This end plate holds the rear of a variable capacitor in an RF generator at 13.56 MHz. Datum: the rotor shaft's axis; y points up.

- The shaft runs in a pressed-in bush, 10 outside and 8 long.
- Two M4 tie rods carry the fixed plates, at (±31, -29), with nuts 7 across flats.
- A spring contact for the shaft, 14 wide, is screwed to the outer face by two M3 screws at (0, -20) and (0, -28). It presses with 9 N. The same screws clamp a copper strap over it, 12 wide and at the shaft's potential, which runs down to 58.9 below the axis.
- Shaft, tie rods and case are at different potentials, up to 2.2 kV peak between shaft and rods.
- The case's earthed floor lies 83.9 below the axis; two M4 screws come up through it at x = ±20 and reach 8 mm above it.
- An earthed wall stands 46 mm to one side, the lid 40 above.
- 200 a year; warm, dry air.

Bearing, stand and insulator have to be one piece, so it is milled from glass-epoxy plate. That stays stiff, insulates, and takes threads.

The thickness of 8 mm equals the bush's length and leaves 2 mm of wall on each side of the M4 threads in the lower edge. Those are 10 deep, for screws that enter by 8.

The plate is 76 wide, which puts 7 mm outside each tie rod's axis, and still keeps 8 mm from the earthed wall. It reaches from the floor to 16 above the axis, with the upper corners cut off at 45°.

The contact's M3 threads are cut straight into the plate, so no nut is needed inside. Between the contact's edge and the rods' nuts lie about 20 mm of surface, and 40 mm or more separate either from the floor screws. The strap comes nearer to those screws, to about 20 mm. That is ample for 2.2 kV.

The part in CadQuery (millimetres):

```python
"""Wiper cheek."""

import cadquery as cq

BOTH = (-1, 1)
M3 = 3
M4 = 4
TAP_DEPTH = 10
FOOT_H = 20
TUBE = 30
SILL_Z = FOOT_H + TUBE
SHEET = 1.5
FLOOR_Z = SILL_Z + SHEET
RUNNER_H = 20
CASE_T = 2
CASE_Z = FLOOR_Z + RUNNER_H
CASE_FLOOR = CASE_Z + CASE_T
KNOB_Z = 137
STATOR_W = 76
TIE_X = 31
TIE_Z = -29
TIE_HOLE = 4.2
CHEEK_T, CHEEK_TOP, CHEEK_SCREWS, CHEEK_BUSH = 8, 16, 40, 10
MODULE = 0.8
PINION_TEETH = 18
WHEEL_TEETH = 33
GEAR_CENTRES = MODULE * (PINION_TEETH + WHEEL_TEETH) / 2
ROTOR_Z = KNOB_Z + GEAR_CENTRES
WIPER_SCREWS = (-20, -28)


def pair(w, middle=(0, 0)):
    return [(middle[0] + i * w / 2, middle[1]) for i in BOTH]


TIES = pair(2 * TIE_X, (0, TIE_Z))


def cheek():
    """An end plate of a capacitor, about the rotor's axis."""
    foot = CASE_FLOOR - ROTOR_Z
    return (
        cq.Workplane("XY")
        .center(0, (CHEEK_TOP + foot) / 2)
        .rect(STATOR_W, CHEEK_TOP - foot)
        .extrude(CHEEK_T)
        .edges("|Z and >Y")
        .chamfer(CHEEK_TOP)
        .faces(">Z")
        .workplane(origin=(0, 0, 0))
        .hole(CHEEK_BUSH)
        .pushPoints(TIES)
        .hole(TIE_HOLE)
        .copyWorkplane(cq.Workplane("XZ", origin=(0, foot, CHEEK_T / 2)))
        .pushPoints(pair(CHEEK_SCREWS))
        .hole(M4, TAP_DEPTH)
    )


def make_wiper_cheek():
    return (
        cheek()
        .faces(">Z")
        .workplane(origin=(0, 0, 0))
        .pushPoints([(0, y) for y in WIPER_SCREWS])
        .hole(M3)
    )


result = make_wiper_cheek()
```
